- Drives the output gear of a hobby servo, and carries the wheel that turns it: 0.42 N m at stall, both ways, up to 600 rpm.
- It runs on a fixed, hardened 1.99 mm pin.
- Heights from the thrust washer beneath it; a bush limits it at 7.15.
- Output gear: hardened sintered steel, 33 teeth, module 0.5, profile shift -0.4, axis 10.75 away, teeth at 0.15 to 4.45. Tooth force 158 N.
- Carried wheel: tempered steel, 14.7 across, at 4.75 to 6.95, made separately. Its hole can be cut to suit.
- We can't grind bores under 3 mm.
- 20,000 a year, greased once.

The output gear and the centre distance leave ten teeth of module 0.5, with a shift of +0.4. At 158 N over a 4.3 face I estimate 330 MPa at the roots, to be tested, so the pinion is 16MnCr5, case-hardened. The root circle is 4.15 across and the bore 2.02, which leaves a rim of 1.07, as thick as the teeth are deep.

The bore can't be ground after hardening. It is reamed to size first, and the case is kept thin so that it moves little.

The carried wheel starts 0.3 above the output gear, so a hob would have no room to run out against it. I hob all 7.0 mm and take the tips of the upper 2.3 down to 5.2. The wheel presses onto these shortened teeth, which carry its torque by shape. This spigot is ground after hardening, since the press depends on its diameter. Its end is chamfered by 0.25. A grinding wheel can't cut a sharp corner at the shoulder: the radius left there would hold the carried wheel about 0.1 off its seat. So the spigot has a groove at the shoulder, 0.3 wide and 5.0 across at its floor, turned before hardening. Between groove and chamfer, 1.75 of ground length is left to grip the wheel.

The model, in build123d:

```python
"""Third pinion, standing on z = 0, which lies 0.05 above the thrust washer.

The heights in the constants count from the servo's underside, where the washer's top lies at 29.55.
"""

import math
from collections import namedtuple
from build123d import *

BACKLASH, FINE_WHEEL_BACKLASH, OUTPUT_BACKLASH = 0.025, 0.15, 0.08
Gear = namedtuple("Gear", "module teeth shift addendum foot top backlash", defaults=[BACKLASH])
THIRD_WHEEL = Gear(0.3, 48, -0.5, 1, 34.3, 36.5, FINE_WHEEL_BACKLASH)
THIRD_PINION = Gear(0.5, 10, 0.4, 0.9, 29.6, 36.6)  # 158 N, 330 MPa
OUTPUT_WHEEL = Gear(0.5, 33, -0.4, 1, 29.7, 34.0, OUTPUT_BACKLASH)
PRESSURE_ANGLE = 20
THIRD_SPIGOT_D = 5.2
SPIGOT_LEAD = 0.25
RUNOUT_W, RUNOUT_D = 0.3, 5.0  # groove at the shoulder, where the grinding wheel runs out
OUTPUT_X = -10.0
CENTRE_X = OUTPUT_X + OUTPUT_WHEEL.module * (OUTPUT_WHEEL.teeth + THIRD_PINION.teeth) / 2
Pin = namedtuple("Pin", "x d length foot gear_bore bush_bore bush_d washer_z")
CENTRE_PIN = Pin(CENTRE_X, 1.99, 14.2, 24.2, 2.02, 2.0, 4.0, 29.35)  # 220 N at stall bend it by 0.03, at 500 MPa


def polar(radius, angle):
    return radius * math.cos(angle), radius * math.sin(angle)


def tip_d(gear):
    return gear.module * (gear.teeth + 2 * gear.addendum + 2 * gear.shift)


def root_d(gear):
    return gear.module * (gear.teeth - 2.5 + 2 * gear.shift)


def toothed(gear, outside_d=None, less=0.0):
    """The outline of an involute gear with a tooth on +x, topped to outside_d and thinned all round by less."""
    alpha, pitch_r = math.radians(PRESSURE_ANGLE), gear.module * gear.teeth / 2
    base_r, root_r, tip_r = pitch_r * math.cos(alpha), root_d(gear) / 2 - less, (outside_d or tip_d(gear)) / 2 - less
    thickness = gear.module * (math.pi / 2 + 2 * gear.shift * math.tan(alpha) - gear.backlash) - 2 * less
    start_r = max(base_r, root_r)

    def half(r):
        roll = math.acos(min(base_r / r, 1))
        return thickness / (2 * pitch_r) + math.tan(alpha) - alpha - math.tan(roll) + roll

    flank, step = [start_r + (tip_r - start_r) * share for share in (0, 0.1, 0.3, 0.65, 1)], 2 * math.pi / gear.teeth
    with BuildLine() as tooth:
        for side in (-1, 1):
            for radii in (flank[:3], flank[2:]):
                ThreePointArc(*[polar(r, side * half(r)) for r in radii])
            if start_r > root_r:
                Line(*[polar(r, side * half(start_r)) for r in (root_r, start_r)])
        ThreePointArc(*[polar(tip_r, side * half(tip_r)) for side in (-1, 0, 1)])
        ThreePointArc(*[polar(root_r, step / 2 + side * (step / 2 - half(start_r))) for side in (-1, 0, 1)])
    with BuildSketch() as outline:
        make_face([edge.rotate(Axis.Z, 360 * k / gear.teeth) for k in range(gear.teeth) for edge in tooth.edges()])
    return outline.sketch


THIRD_SPIGOT = (THIRD_WHEEL.foot, THIRD_PINION.top)
gear = THIRD_PINION
bore_d = CENTRE_PIN.gear_bore
spigot_d = THIRD_SPIGOT_D
spigot = THIRD_SPIGOT

with BuildPart() as part:
    extrude(toothed(gear), gear.top - gear.foot)
    if spigot:
        shoulder, end = (z - gear.foot for z in spigot)
        with BuildSketch(Plane.XZ):
            Polygon((RUNOUT_D / 2, shoulder), (RUNOUT_D / 2, shoulder + RUNOUT_W), (spigot_d / 2, shoulder + RUNOUT_W),
                    (spigot_d / 2, end + math.copysign(SPIGOT_LEAD, shoulder - end)), (spigot_d / 2 - SPIGOT_LEAD, end),
                    (tip_d(gear), end), (tip_d(gear), shoulder), align=None)
        revolve(axis=Axis.Z, mode=Mode.SUBTRACT)
    Hole(bore_d / 2)

result = part.part
```
